Several hundred of these sheets make up the core of a servo motor's rotor. They carry the magnets' return flux and the torque to the shaft.

Requirements, radii from the shaft's axis:
- Shaft seat 48.06 mm in diameter, pressed in, no key. Peak torque is 230 N m over the whole core.
- Eight magnets round the core, each 32 mm wide with a flat base at 41.5 mm radius and a curved top at 47 mm. They are bonded on and then banded.
- The magnets must find their place sideways without a fixture.
- Up to 6,000 rpm, on short moves only.
- Keep the rotor light; the axis starts and stops often.
- The build has a tight cost aim.
- 1,036,000 sheets a year.

With over a million a year, the sheet is stamped in a progressive die from M400-50A that already carries its bonding varnish. I choose 0.5 mm. Thinner sheet would lose less at speed, but top speed is brief, and every sheet costs a press stroke.

The outside is 92 mm with eight flats at 41.5 mm radius. The flats are 32.2 mm wide, which gives a magnet 0.2 mm of play. Between them stand ribs about 1.6 mm high and 2 mm wide at the root. They place the magnets sideways, while bond and band do the holding.

Eight 13 mm holes lie on a 33 mm radius, each behind the middle of a magnet. The flux divides there to both sides, so little iron is missed. They leave 2.5 mm of iron round the bore and 2 mm under the flat. The bore is 48.00 mm, for 0.06 mm of interference on the shaft.

The model, in build123d:

```python
"""Rotor lamination."""

from build123d import *

LAMINATION = 0.5
POLES = 8
MAGNET_W = 32
MAGNET_SEAT = 41.5
SEAT_W = MAGNET_W + 0.2
CORE_D = 92
CORE_BORE = 48
LIGHTENING_D, LIGHTENING_R = 13, 33

with BuildPart() as sheet:
    with BuildSketch():
        Circle(CORE_D / 2)
        Circle(CORE_BORE / 2, mode=Mode.SUBTRACT)
        with PolarLocations(MAGNET_SEAT + 5, POLES):
            Rectangle(10, SEAT_W, mode=Mode.SUBTRACT)
        with PolarLocations(LIGHTENING_R, POLES):
            Circle(LIGHTENING_D / 2, mode=Mode.SUBTRACT)
    extrude(amount=LAMINATION)

result = sheet.part
```
